The free end of a robot's beam is an open 150 mm square steel tube at head height, and it needs a removable cover against dust and sharp edges. There are M6 threads in the tube's top and bottom faces, 19 mm from its end and 22 mm to each side of the middle; on the top ones stand posts 28 mm high, and guide-rail seats begin 37 mm from the end. The cover meets only knocks, and 400 are made a year.

Since only knocks load it, 2 mm steel sheet is enough, laser-cut, bent and painted. The cover is a flat front with two tongues. One lies on the posts and the other under the tube, each held by two M6 screws, so it slides on from the end, and comes off with four screws. The tube with its posts is 178 mm high, but such a tube may be 1 mm over size and paint adds to that, so tongues 178 mm apart could jam. They are 180 mm apart; the screws then draw them in, which bows the front out by about 2 mm.

The front is 158 mm wide, 4 mm beyond the tube on each side, and stands 2 mm off its end. Its upper corners are sloped and the others rounded.

The upper tongue is only 90 mm wide, and the lower one 144 mm. The wide part of the front stops where the 2 mm bends begin, so the brake bends just the tongues and the sheet doesn't tear beside them. They reach 33 mm over the tube, 4 mm short of the rail seats.

The wide part of the front also ends 2 mm above the tube's underside, so on each side of a 90 mm lower tongue the tube's sharp bottom edge would stay bare. At 144 mm the tongue covers it: farther out, the tube's 12 mm corners have already risen 4 mm, behind the front. This tongue's free corners are rounded to 6 mm.

The model, in FreeCAD:

```python
"""End cap. x runs along the tube, whose end is at x = 3; z runs up from the tube's underside."""

import math

import FreeCAD as App
import Part
from FreeCAD import Vector

X, Y, Z = Vector(1, 0, 0), Vector(0, 1, 0), Vector(0, 0, 1)


def grid(us, vs):
    return [(u, v) for u in us for v in vs]


CLEAR = {3: 3.4, 4: 4.5, 5: 5.5, 6: 6.6, 8: 9, 10: 11, 12: 13.5, 16: 18}
BEAM_X = (3, 2130)
CAP_T, CAP_W, CAP_TOP, CAP_FLANGE, CAP_HOLES = 2, 158, 178, 36, grid((22,), (-22, 22))
CAP_PLAY = 2  # room above the posts, to slide the cover on; the screws take it up


def outline(axis, level, corners):
    """A face across the axis at that level, through corners (u, v) or (u, v, radius)."""
    points = spots(axis, level, [corner[:2] for corner in corners])
    stops = []
    for before, point, after, corner in zip(points[-1:] + points, points, points[1:] + points[:1], corners):
        if len(corner) > 2:
            radius = corner[2]
            a, b = (before - point).normalize(), (after - point).normalize()
            angle = a.getAngle(b) / 2
            reach = radius / math.tan(angle)
            middle = point + (a + b).normalize() * (radius / math.sin(angle) - radius)
            stops.append((point + a * reach, middle, point + b * reach))
        else:
            stops.append((point,))
    edges = []
    for stop, following in zip(stops, stops[1:] + stops[:1]):
        if len(stop) > 1:
            edges.append(Part.Arc(*stop).toShape())
        edges.append(Part.LineSegment(stop[-1], following[0]).toShape())
    return Part.Face(Part.Wire(edges))


def bent(points, thickness, radius):
    """The corners of a bent sheet: one face runs through the points, the metal lies to its left."""
    points = [Vector(*p) for p in points]
    ways = [(b - a).normalize() for a, b in zip(points, points[1:])]
    near, far = [], []
    for point, a, b in zip(points, ways[:1] + ways, ways + ways[-1:]):
        other, turn = point + Z.cross(a + b) * (thickness / (1 + a.dot(b))), a.cross(b).z
        radii = [(), ()] if abs(turn) < 1e-6 else [(radius + thickness,), (radius,)][::1 if turn > 0 else -1]
        near.append((point.x, point.y, *radii[0]))
        far.append((other.x, other.y, *radii[1]))
    return near + far[::-1]


def prism(axis, span, corners):
    """An outline across the axis, extruded between two values on it."""
    return outline(axis, span[0], corners).extrude(axis * (span[1] - span[0]))


def spots(axis, level, pattern):
    """A pattern across the axis, as points at that level."""
    return [Vector(level, u, v) if axis is X else Vector(u, level, v) if axis is Y else Vector(u, v, level) for u, v in pattern]


def holes(points, way, diameter, depth):
    return [Part.makeCylinder(diameter / 2, depth, point, way) for point in points]


front, half, top = BEAM_X[0] - CAP_T, CAP_W / 2, CAP_TOP + CAP_PLAY
upper, lower = 45, 72  # half widths of the tongues; the lower one covers the tube's bottom edge

cap = prism(Y, (-lower, lower), bent([(front - 2, top / 2), (front - 2, -CAP_T), (CAP_FLANGE, -CAP_T)], CAP_T, 2))
corners = [e for e in cap.Edges if e.CenterOfMass.x > CAP_FLANGE - 0.01 and abs(e.CenterOfMass.y) > lower - 0.01]
cap = cap.makeFillet(6, corners)  # its free corners
tongue = prism(Y, (-upper, upper), bent([(CAP_FLANGE, top + CAP_T), (front - 2, top + CAP_T), (front - 2, top / 2)], CAP_T, 2))
plate = prism(X, (front - 2, front), [(-half, 2, 4), (half, 2, 4), (half, top - 24, 6), (half - 22, top - 2), (22 - half, top - 2), (-half, top - 24, 6)])
cap = cap.fuse(plate).fuse(tongue).removeSplitter()
for hole in holes(spots(Z, -CAP_T, CAP_HOLES), Z, CLEAR[6], top + 2 * CAP_T):
    cap = cap.cut(hole)

result = cap
Part.show(result)
```
